Sixty of these are needed a year, as the hinge between a cross shaft and a fork that swings 35° each way under up to 10 N. The shaft is 5 mm thick there, in aluminium, with a 4 mm hole through it that holds the pin fast. Measured along the pin from the shaft's centre line, the fork has a 3 x 7 x 3 mm ball bearing from -7 to -4 mm and another from 7.5 to 10.5 mm. Their inner rings are 4.3 mm across and sit on the pin; their outer rings begin at 4.7 mm and must not be touched. The pin enters the shaft before the bearings go on.

The bearings set both ends: journals of 3.005 mm for a light press, with 17.5 mm overall. The middle is 4.015 mm, a press fit in the shaft's hole, and it runs on to -4 mm, where it forms the first bearing's shoulder.

On the other side a 4.5 mm collar rests on the shaft and fixes the depth. It ends at 7.3 mm, 0.2 mm short of the second bearing, so that the fork's tolerances don't squeeze the pair. At 4.5 mm it backs the whole inner ring and stays off the outer one.

With 10 N the stress is a few megapascals, so fit and wear decide. I turn it from stainless 303, which cuts cleanly at this size, and grind both journals and the press fit, where a single hundredth would spoil the hold: the press is only 0.005 mm in the bearings and 0.015 mm in the shaft. Small chamfers start the bearings and the shaft.

The model, in FreeCAD:

```python
"""Pivot pin."""

import FreeCAD as App
import Part
from FreeCAD import Vector

END_FLOAT = 0.2  # keeps the tolerances of a housing from loading its two bearings against each other
LEAD_IN = 0.3
FORK_BEARING = (3, 7, 3, 4.3)
SHAFT_PRESS = 0.005
CROSS_FLATS = 5
FORK_GAP = 8
CHEEK_TOP = 7.5
DISC_TOP = CHEEK_TOP + FORK_BEARING[2]
PIN_D = 4.015
PIN_COLLAR_D = 4.5
PIN_COLLAR_TOP = CHEEK_TOP - END_FLOAT
PIN_END_D = FORK_BEARING[0] + SHAFT_PRESS


def disc(d, z0, z1):
    return Part.makeCylinder(d / 2, z1 - z0, Vector(0, 0, z0))


def rim(part, d, z):
    """The circular edges of that diameter at that height."""
    return [e for e in part.Edges if isinstance(e.Curve, Part.Circle)
            and abs(2 * e.Curve.Radius - d) < 1e-3 and abs(e.Curve.Center.z - z) < 1e-3]


PIN_FOOT = -FORK_GAP / 2 - FORK_BEARING[2]


def make_pivot_pin():
    pin = disc(PIN_END_D, PIN_FOOT, DISC_TOP)
    pin = pin.makeChamfer(LEAD_IN, rim(pin, PIN_END_D, PIN_FOOT) + rim(pin, PIN_END_D, DISC_TOP))
    body = disc(PIN_D, -FORK_GAP / 2, CROSS_FLATS / 2)
    body = body.makeChamfer(LEAD_IN / 2, rim(body, PIN_D, -FORK_GAP / 2))
    collar = disc(PIN_COLLAR_D, CROSS_FLATS / 2, PIN_COLLAR_TOP)
    return pin.fuse(body).fuse(collar).removeSplitter()


result = make_pivot_pin()
Part.show(result)
```
